Users should see at a glance whether a 3D printer is feeding filament. For that we want something on the feed shaft's front end that visibly turns behind an opening in the head's lid.

The shaft end is 3 mm in diameter. Along its axis, in mm from the printhead's datum plane, the shaft ends at 58.3. Behind it, a fixed boss 10 in diameter ends at 55.5. The lid's front is at 59; its round opening is concentric with the shaft, 28 wide outside and narrowing to 24.6 at 57.

Speed is up to 500°/s with frequent reversals, and the part carries no load but its own inertia. It is pressed on last and must stay on without a screw. Fingers can reach it. Quantity: 300,000 a year.

A plain disc would hardly show that it turns, so this one has six windows with spokes between them. They make slow movement easy to see and take off inertia for the reversals.

The disc is 23 mm across, which leaves 0.8 mm all round at the opening's narrowest point. It is 2.5 mm thick, from 55.8 to 58.3: 0.3 mm clear of the fixed boss, flush with the shaft's end, and 0.7 mm behind the lid's face, where it is protected from knocks.

It is moulded in acetal, which is tough and springy enough for a press fit. The bore is 2.9 mm on the 3 mm shaft, with a lead-in so that it starts straight. The hub around it is more than 2.5 mm thick and keeps its grip. The spokes widen from 1.7 mm at the hub to 2.5 mm at the rim. All openings run straight through, so the tool needs no slides.

The part in build123d (millimetres):

```python
"""Indicator."""

import math
from collections import namedtuple
from build123d import *

LEAD_IN = 0.3
UP = (0, 0, 1)
FRONT = (1, 0, 0)
RIGHT = (0, 1, 0)
Disc = namedtuple("Disc", "u v d")
SKETCH_AXES = {"x": (RIGHT, UP, FRONT), "y": (FRONT, UP, RIGHT), "z": (FRONT, RIGHT, UP)}


def sketch(outline, flip=1):
    """A disc, or a polygon whose corners (u, v) or (u, v, radius) are rounded."""
    with BuildSketch() as drawn:
        if isinstance(outline, Disc):
            with Locations((outline.u, flip * outline.v)):
                Circle(outline.d / 2)
        else:
            corners = [(Vector(c[0], flip * c[1]), c[2] if len(c) > 2 else 0) for c in outline]
            if sum(a.cross(b).Z for (a, _), (b, _) in zip(corners, corners[1:] + corners[:1])) < 0:
                corners.reverse()
            turns = []
            for k, (corner, r) in enumerate(corners):
                a, b = ((corners[(k + step) % len(corners)][0] - corner).normalized() for step in (-1, 1))
                half = math.radians(a.get_angle(b)) / 2
                turns.append((corner + a * (r / math.tan(half)), corner + (a + b).normalized() * (r / math.sin(half) - r), corner + b * (r / math.tan(half)), r))
            with BuildLine():
                for (start, middle, end, r), following in zip(turns, turns[1:] + turns[:1]):
                    if r:
                        ThreePointArc(start, middle, end)
                    if (following[0] - end).length > 1e-6:
                        Line(end, following[0])
            make_face()
    return drawn.face() if drawn.face().normal_at().Z > 0 else -drawn.face()


def prism(axis, start, end, outline, draft=0, edge=0, to=None):
    """An outline, in the two other coordinates, extruded from start to end; it narrows by the draft, or to a second outline, and its end is rounded by edge."""
    u, v, normal = map(Vector, SKETCH_AXES[axis])
    plane = Plane(normal * start, x_dir=u, z_dir=normal * math.copysign(1, end - start))
    flip, length = round(plane.y_dir.dot(v)), abs(end - start)
    with BuildPart() as tool:
        if to:
            loft([sketch(outline, flip), Pos(0, 0, length) * sketch(to, flip)], ruled=True)
        else:
            extrude(sketch(outline, flip), length, dir=UP, taper=draft)
        if edge:
            fillet(tool.faces().sort_by(Axis.Z)[-1].edges(), edge)
    return plane * tool.solid()


def pad(axis, start, end, *outlines, draft=0, edge=0):
    add([prism(axis, start, end, outline, draft, edge) for outline in outlines])


def pocket(axis, start, end, *outlines, draft=0, edge=0, to=None):
    """A pocket or hole that is open at start."""
    add([prism(axis, start, end, outline, draft, edge, to) for outline in outlines], mode=Mode.SUBTRACT)


def bore(axis, start, end, hole):
    """A round seat with a lead-in."""
    pocket(axis, start, end, hole)
    pocket(axis, start, start + math.copysign(LEAD_IN, end - start), hole._replace(d=hole.d + 2 * LEAD_IN), draft=45)


JOURNAL_D = 3
INDICATOR_X = (55.8, 58.3)

with BuildPart() as wheel:
    pad("z", *INDICATOR_X, Disc(0, 0, 23))
    bore("z", *INDICATOR_X, Disc(0, 0, JOURNAL_D - 0.1))
    pocket("z", INDICATOR_X[1], INDICATOR_X[0],
           *([(r * math.cos(math.radians(60 * k + a)), r * math.sin(math.radians(60 * k + a)), 0.8) for r, a in ((4.4, -19), (10.4, -23), (10.4, 23), (4.4, 19))] for k in range(6)))

result = wheel.part
```
